- Ties the two side beams of a laser cutter's bed together, carries the rear end of the cutting table, and leads fume from a duct across to an exhaust pipe.
- Datum: middle of the bed, front face and top face of this part.
- Side beams: steel, inner faces 1740 apart.
- Table: rests on the top face; two M6 screws at 825 left and right, 50 behind the front face.
- Fume duct: 180 square tube with a 4 wall, standing on one corner, 248 high; meets the front face at the middle, 125 below the top.
- Exhaust pipe: 200 outside, 194 inside; meets the rear face 690 to the left, 125 below the top.
- An M5 earth screw goes on top, near the right end.
- Load from the table: 2.5 kN, mostly at the middle.
- Room: a rack case begins 180 behind the front face, and cables run 289 below the top.

A closed tube can be beam and air duct at once, so I saw a 150 x 250 x 6 tube in S235 to 1740 mm. Its height takes the 248 mm duct. Its width is set by the air: 138 x 238 inside gives 32,800 mm², more than the duct's 29,600. A tube 100 mm wide would leave only 20,900.

The fume ways are milled before welding. In front it is a 168 mm square on its corner, which leaves a rim of wall under the duct's end. That wall is flat over 226 mm only, so the duct's top and bottom corners stand over the tube's rounded edges, and the weld must fill a gap of up to 7 mm there. Behind it is a 190 mm hole for the pipe. Two 6.6 mm holes through both side walls hold the tube on the mill.

Strength isn't critical. With the front wall cut open, 2.5 kN at mid-span gives about 4 N/mm². The table and earth screws are tapped straight into the 6 mm top wall.

The part in CadQuery (millimetres):

```python
"""Rear cross member. It leads the fume across to the exhaust pipe.

The origin lies at the middle of the bed, 50 behind the front face and 674 below the top face.
"""

import cadquery as cq

CLEAR = {3: 3.4, 4: 4.5, 5: 5.5, 6: 6.6, 8: 9, 10: 11}  # ISO 273, medium
SIDE_X = 945
SIDE_W = 150
BED_INNER = SIDE_X - SIDE_W / 2
CROSS_W, REAR_CROSS_W, CROSS_H, CROSS_TOP, TUBE_WALL, CLAMP_HOLE_X = 100, 150, 250, 674, 6, 450
DUCT_W = 180
DUCT_Z = CROSS_TOP - CROSS_H / 2
EXHAUST_X = -690
EXHAUST_D = 200
TABLE_X = 850
TABLE_W = 50


def bar(w, h, r):
    """Solid bar along the member, with rounded long edges."""
    return cq.Workplane("XY").box(2 * BED_INNER, w, h).edges("|X").fillet(r)


w = REAR_CROSS_W
front, back = -CROSS_W / 2, w - CROSS_W / 2
EARTH_SCREW = (840, back - 26)

top_face = cq.Workplane("XY", origin=(0, 0, CROSS_TOP))
front_face = cq.Workplane("XZ", origin=(0, front, DUCT_Z))
exhaust_face = cq.Workplane("ZX", origin=(EXHAUST_X, back, DUCT_Z))

# Rectangular tube, EN 10219
member = (
    bar(w, CROSS_H, 2 * TUBE_WALL)
    .cut(bar(w - 2 * TUBE_WALL, CROSS_H - 2 * TUBE_WALL, TUBE_WALL))
    .translate((0, (front + back) / 2, DUCT_Z))
)

# Table screws
table_screw_x = TABLE_X - TABLE_W / 2
member = (
    member.copyWorkplane(top_face)
    .pushPoints([(-table_screw_x, 0), (table_screw_x, 0)])
    .hole(6, TUBE_WALL)
)

# Duct opening in the front wall
duct = cq.Sketch().rect(DUCT_W - 12, DUCT_W - 12, angle=45).vertices().fillet(20)
member = member.copyWorkplane(front_face).placeSketch(duct).cutBlind(-TUBE_WALL)

# hold the tube on the mill
member = (
    member.copyWorkplane(front_face)
    .pushPoints([(-CLAMP_HOLE_X, 0), (CLAMP_HOLE_X, 0)])
    .hole(CLEAR[6], w)
)

# Exhaust opening in the back wall, and the earth screw
member = member.copyWorkplane(exhaust_face).hole(EXHAUST_D - 10, TUBE_WALL)
member = member.copyWorkplane(top_face).pushPoints([EARTH_SCREW]).hole(5, TUBE_WALL)

result = member
```
